Inside the dry arm of an underwater claw, a 22 mm gearmotor turns the wrist through spur gears 22.4 mm apart. Design its mount, which also ends the wrist's swing at 100° each way. Take the wrist's axis as datum, with x toward the motor. The arm's room is 33 mm high and runs from x −16.5 to 36.5, with 6.5 mm corner radii; a ledge facing the rear has M3 threads at x 31.5, y ±11.5. The motor has a 10 mm pilot and two M2 threads, 17 mm apart. Another motor's tail, 15 mm thick, turns on the wrist's axis and must pass through. On the wrist gear, opposite the motor at mid-swing, a lug 6 mm wide reaches out to radius 13.2 and ends 1 mm ahead of the ledge's plane. At stall the wrist gives 3 N m. 12 a year.

The gears mesh well only if the motor stands at the right distance, so the mount is a plate that fills the room, 0.04 mm smaller on each side. The walls locate it, and two M3 screws at the ledge only hold it. Outline and pilot hole are milled in one set-up, which ties the motor to the walls. 6061, 4 mm thick, stays bare in the dry room.

A 17 mm hole lets the other motor's tail turn freely. The two M2 holes are countersunk.

The stops are two bought 4 × 8 mm pins, pressed into reamed holes at radius 12. Lug and pin touch when their centres are asin(5/12) = 24.6° apart, so the pins stand at 180 − 100 − 24.6 = 55.4° either side of x. They rise 4 mm and overlap the lug by 3.

The lug's flat side meets the pin 12 × cos 24.6° = 10.9 mm out. At stall a pin so takes 3 / 0.0109 = 275 N, 2.5 mm above the plate: about 110 MPa in bending, which a stainless pin bears.

The part in CadQuery (millimetres):

```python
"""Wrist plate."""

from math import asin, cos, degrees, radians, sin
import cadquery as cq

ROOM_V = (-16.5, 36.5)
ROOM_N = 16.5
ROOM_R = 6.5
MOTOR_BORE = 16
GEAR_MODULE = 0.8
GEAR_TEETH = (36, 20)
WRIST_PLATE_T = 4
WRIST_SWING, STOP_LUG, STOP_PIN_D, STOP_PIN_R = 100, (6, 13.2, 5), 4, 12  # the lug: width, outer radius, height
GEAR_CENTRES = GEAR_MODULE * sum(GEAR_TEETH) / 2
SIDES = (1, -1)  # toward +y, toward -y


def polar(r, angle):
    return (r * cos(radians(angle)), r * sin(radians(angle)))


LEDGE_SPOTS = [(ROOM_V[1] - 5, n * (ROOM_N - 5)) for n in SIDES]
WRIST_SCREW_R = 8.5
STOP_ANGLE = 180 - WRIST_SWING - degrees(asin((STOP_LUG[0] + STOP_PIN_D) / 2 / STOP_PIN_R))
STOP_SPOTS = [polar(STOP_PIN_R, side * STOP_ANGLE) for side in SIDES]
PLATE_GAP, WRIST_PILOT, TAIL_HOLE = 0.04, 10, MOTOR_BORE + 1  # the room's walls locate the plate, and so the mesh
WRIST_MOTOR_SPOTS = [(GEAR_CENTRES, n * WRIST_SCREW_R) for n in SIDES]

result = (
    cq.Workplane("XY")
    .center(sum(ROOM_V) / 2, 0)
    .rect(ROOM_V[1] - ROOM_V[0] - 2 * PLATE_GAP, 2 * (ROOM_N - PLATE_GAP))
    .extrude(WRIST_PLATE_T)
    .edges("|Z")
    .fillet(ROOM_R - PLATE_GAP)
    .faces(">Z")
    .workplane(origin=(0, 0, 0))
    .hole(TAIL_HOLE)
    .pushPoints([(GEAR_CENTRES, 0)])
    .hole(WRIST_PILOT)
    .pushPoints(WRIST_MOTOR_SPOTS)
    .cskHole(2.4, 4.7, 90)
    .pushPoints(LEDGE_SPOTS)
    .hole(3.4)
    .pushPoints(STOP_SPOTS)
    .hole(STOP_PIN_D - 0.02)
)
```
